Solar cells in a string are joined front to back by fine conductors; this is one of them.

- Cells are 91 mm long, 0.18 mm thick, in one plane at 92.5 mm pitch, so 1.5 mm apart.
- From the middle of the gap, it is joined to the underside of one cell and the top of the next, up to 88.75 mm each way.
- Nine run side by side and share 6.6 A. Each may lose up to 10 mW.
- It may cover at most 0.6 mm of the cell's width, and stand 0.3 mm off its face, where a soft film surrounds it.
- It must not press on the cells' edges.
- -40 to +85 °C, sealed in the laminate.
- 594 million a year.

At nearly 600 million a year the part has to come straight off a spool: solder-coated copper, joggled and sheared as it is laid, with one section throughout.

The section is 0.5 x 0.2 mm. Each wire carries 6.6 / 9 = 0.73 A. An 88 mm run on a cell has 0.015 ohm, and because the current builds up evenly along it, the loss is a third of I²R, or 2.7 mW. Both runs lose 5.5 mW. The flat side lies on the cell, which gives the solder 0.5 mm of width and keeps the height to 0.2 mm.

The middle line steps by 0.38 mm, the cell's thickness plus the wire's, so each leg lies flat on its cell. The step and its 0.8 mm bends take about 1.1 mm of the 1.5 mm gap, which leaves 0.2 mm to each cell's edge.

The model, in build123d:

```python
"""Wire. Runs from the face of one cell, through the gap, to the back of the next."""

from build123d import *

CELL_L = 91
CELL_T = 0.18
ROW_PITCH = 92.5
WIRE_W = 0.5
WIRE_T = 0.2
WIRE_JOG = 0.3
WIRE_R = 0.8
SHORT_OF_EDGE = 3  # from each end of the wire to its cell's far edge
WIRE_Z, WIRE_REACH = (CELL_T + WIRE_T) / 2, (ROW_PITCH + CELL_L) / 2 - SHORT_OF_EDGE
points = [(-WIRE_REACH, -WIRE_Z), (-WIRE_JOG, -WIRE_Z), (WIRE_JOG, WIRE_Z), (WIRE_REACH, WIRE_Z)]
width = WIRE_W
thickness = WIRE_T
radius = WIRE_R

with BuildPart() as strip:
    with BuildLine(Plane.YZ) as path:
        FilletPolyline(points, radius=radius)
    with BuildSketch(Plane(path.line @ 0, x_dir=(1, 0, 0), z_dir=path.line % 0)):
        Rectangle(width, thickness)
    sweep()

result = strip.part
```
